Inside a banjo's mahogany neck a steel rod is tightened to pull the neck straight. Its far end needs a hold in the wood.

- Datum: the neck's flat glue face, which a fingerboard later covers.
- The rod is 4.5 mm in diameter. At the hold its axis lies 16.6 mm below the face and slopes 1.5° to it, deeper away from the nut.
- The rod lies in a slot 5.2 mm wide, open to the face and 19.3 mm deep here. The slot continues 9 mm past the hold.
- Pull: about 800 N along the grain, toward the nut, for decades. Keep the pressure on the wood under 10 MPa.
- Rod and hold go in together from the face, and cannot be reached afterwards.
- 2,000 a year.

Since nobody can reach it later, the hold should have no thread to loosen. It is a cross pin of 10 mm mild steel bar, 27 mm long, sawn off and drilled 4.6 mm through at the rod's slope. The rod is brazed into that hole.

The pin stands upright in a drilled hole, from 1 to 28 mm below the glue face, so the fingerboard lies flat over it. The slot takes away the wood in front of the pin's middle. What remains is 4.8 mm of width down to 19.3 mm and the full 10 mm below that, about 175 mm². Then 800/175 = 4.6 MPa, under half the limit.

The length also balances the pin. The centre of that bearing area lies about 17 mm deep, almost on the rod's axis at 16.6 mm, so the pull hardly tips it. Buried in dry wood, it needs no plating.

The model, in OpenSCAD:

```openscad
// Truss anchor.

$fn = 96;

TRUSS_Z = -5.1;
TRUSS_SLOPE = 1.5;
ANCHOR_AT = 440;
ANCHOR_D = 10;
ANCHOR_L = 27;
ANCHOR_SEAT = 29;
ANCHOR_HOLE = 4.6;

function truss_depth(s) = -TRUSS_Z + s * tan(TRUSS_SLOPE);

module hole() {
    translate([0, 0, -truss_depth(ANCHOR_AT)])
        rotate([TRUSS_SLOPE - 90, 0, 0])
            cylinder(h = 2 * ANCHOR_D, d = ANCHOR_HOLE, center = true);
}

difference() {
    translate([0, 0, -ANCHOR_SEAT / 2])
        cylinder(h = ANCHOR_L, d = ANCHOR_D, center = true);
    hole();
}
```
